By hand, without tools, this lever shuts a split clamp ring round a telescopic tube and must then stay shut by itself. From the tube's axis, the ring is 25.5 mm in radius and 21.5 mm high, and a 6 mm stud crosses its ears on a line 30 mm out; the stud screws into a 9.8 mm cross pin in the lever, and the lever bears on a hollow seat of 10.5 mm radius whose floor is 16.5 mm from the middle of the ring's slit. It must draw the stud at least 1.8 mm and hold at least 300 N in it, with a hand force of up to 120 N, in rain and mud; 40,000 are needed a year.

A lever with an eccentric gives the draw and the hold in one piece. I die cast it in A380 and powder coat it; the cross hole is drilled to 10 mm for the 9.8 mm pin.

The lobe has 9 mm radius, so it turns in the 10.5 mm seat without binding at its edges. Its centre is 1.2 mm from the pin's. Over the last 135 degrees of closing that draws the stud 1.95 mm. Shut, it stands 6 degrees past the peak, so the stud's pull holds it closed. About 5.2 mm of metal then lies between pin hole and seat.

A 6.6 mm fork lets the stud swing through. The handle is 4.5 mm thick and follows the ring's 25.5 mm radius, which gives it a rest when shut. Its end then curves outward for a finger, about 67 mm from the pin. The sides have 2 degrees of draft.

The part in OpenSCAD (millimetres):

```openscad
// Cam lever, shut. The origin is the middle of the pin hole; the tube's axis is upright at x = -29.9, y = -26.7.

$fn = 192;

CAST_DRAFT = 2; // die-cast walls
BAND_R = 25.5;
BAND_H = 21.5;
STUD_R = 30;
EAR = 13.5;
LOBE_R = 9;
// the cam's eccentricity, and degrees past its peak when shut
THROW = 1.2;
OVER_CENTRE = 6;
LEVER_T = 4.5;
LEVER_FORK = 6.6;
BARREL_HOLE = 10;
SADDLE_T = 3;
LOBE = [STUD_R, EAR + SADDLE_T + LOBE_R];
CAM_PIVOT = LOBE + THROW * [-sin(OVER_CENTRE), cos(OVER_CENTRE)];

height = BAND_H;
band_r = BAND_R;
hug_to = 122;
kick_r = 27;
kick = 48;
tip_round = 10;
lap = 0.02; // degrees that the hug runs into the arm and the tip

reach = band_r + LEVER_T - LOBE_R;
start = atan2(LOBE[1], LOBE[0]) + acos(reach / norm(LOBE));
neck = sqrt(pow(norm(LOBE), 2) - pow(reach, 2));
kick_centre = band_r + LEVER_T + kick_r;
tip_x = kick_centre * cos(hug_to) + (kick_r + LEVER_T) * cos(hug_to + 180 - kick);

// The walls narrow both ways from the middle plane
half = height / 2 + 1;
inset = half * tan(CAST_DRAFT);

// The gap for the stud, about the lever's pivot.
module lever_fork() {
    length = 40;
    width = 30;
    spread = 2 * length * tan(CAST_DRAFT);
    translate([-3.05, 0, 0])
        rotate([90, 0, 90])
            linear_extrude(length, scale = [1 + spread / width, 1 + spread / LEVER_FORK])
                square([width, LEVER_FORK], center = true);
}

module strip() {
    polygon([
        [band_r, 0],
        [band_r + inset, half],
        [band_r + LEVER_T - inset, half],
        [band_r + LEVER_T, 0],
        [band_r + LEVER_T - inset, -half],
        [band_r + inset, -half],
    ]);
}

module lobe() {
    translate(LOBE)
        rotate_extrude()
            polygon([
                [0, -half],
                [LOBE_R - inset, -half],
                [LOBE_R, 0],
                [LOBE_R - inset, half],
                [0, half],
            ]);
}

module arm() {
    rotate(start)
        rotate([90, 0, 0])
            linear_extrude(neck)
                strip();
}

module hug() {
    rotate(start - lap)
        rotate_extrude(angle = hug_to - start + 2 * lap)
            strip();
}

module tip() {
    translate(kick_centre * [cos(hug_to), sin(hug_to)])
        rotate(hug_to + 180 - kick)
            rotate_extrude(angle = kick)
                translate([kick_centre, 0])
                    mirror([1, 0])
                        strip();
}

module outline() {
    translate([tip_x + 1.5 - CAM_PIVOT[0], 0, 0])
        rotate([90, 0, 0])
            linear_extrude(60, center = true)
                offset(r = tip_round)
                    offset(delta = -tip_round)
                        translate([0, -height / 2])
                            square([100, height]);
}

module lever() {
    difference() {
        intersection() {
            translate(-CAM_PIVOT)
                union() {
                    lobe();
                    arm();
                    hug();
                    tip();
                }
            outline();
        }
        lever_fork();
        cylinder(h = 2 * height, d = BARREL_HOLE, center = true);
    }
}

lever();
```
